A toy robot's chest rocks at the waist. A crank in the chest does this by pulling and pushing on a fixed peg of the base, and this part connects the two. One per robot, 100,000 a year.

All depths are measured from the robot's middle plane.
- Base peg: tapers from 5.2 to 5.1 mm across. It is free between a plate at 1.7 mm and a 9 mm washer at 5.8 mm.
- Crank pin: 4.5 mm across. It is free between the crank's face at 1.7 mm and a 6 mm washer at 5.7 mm.
- Distance between the two axes: 56.9 mm.
- The crank turns back and forth through 216° in about 3 s, with a 5 mm throw.
- Force: 60 N in pull or push, when the chest is blocked with the crank square to this part and the drive's clutch slips. It rises toward the dead centre.
- Greased once, at assembly.

Sixty newtons and slow swinging call for a tough plastic that runs on plain pins. PA6 does both. The link is flat, so half the mould is a plain plate.

It is 3.4 mm thick. That fits the 4 mm between crank and washer and leaves 0.6 mm of end play. The bar is 7 mm wide. In push it could bow sideways; with a modulus of 1,200 MPa for moist nylon it would buckle at π² × 1,200 × 22.9 / 56.9² = 84 N, above the 60 N asked. A chest blocked near the dead centre can load it more, which is still to be tested.

The eyes are 8.8 and 8.3 mm across, with bores of 5.45 and 4.75 mm. Each bore gives its pin about 0.25 mm of play. The thinnest section, beside the larger bore, carries 60 / 11.4 = 5 MPa. The 6 mm washer still overlaps the smaller bore by 0.6 mm all round, so the link can't slip off.

The part in CadQuery (millimetres):

```python
"""Link. From the base peg along X to the crank pin. Z = 0 is the face nearer the robot's middle plane, at a depth of 2.1 mm; Z runs away from that plane."""

import cadquery as cq

PLAY = 0.25  # on the diameter of a running fit
BOSS_D = 5.2
CRANK_PIN_D = 4.5
LINK_L, LINK_W, LINK_Y, LINK_EYE_D = 56.9, 7, (2.1, 5.5), 8.8

thickness = LINK_Y[1] - LINK_Y[0]

result = (
    cq.Workplane("XY")
    .box(LINK_L, LINK_W, thickness, centered=(False, True, False))
    .union(cq.Workplane("XY").circle(LINK_EYE_D / 2).extrude(thickness))
    .union(
        cq.Workplane("XY")
        .moveTo(LINK_L, 0)
        .circle(CRANK_PIN_D / 2 + 1.9)
        .extrude(thickness)
    )
    .cut(
        cq.Workplane("XY")
        .moveTo(LINK_L, 0)
        .circle((CRANK_PIN_D + PLAY) / 2)
        .extrude(thickness)
    )
    .cut(cq.Workplane("XY").circle((BOSS_D + PLAY) / 2).extrude(thickness))
)
```
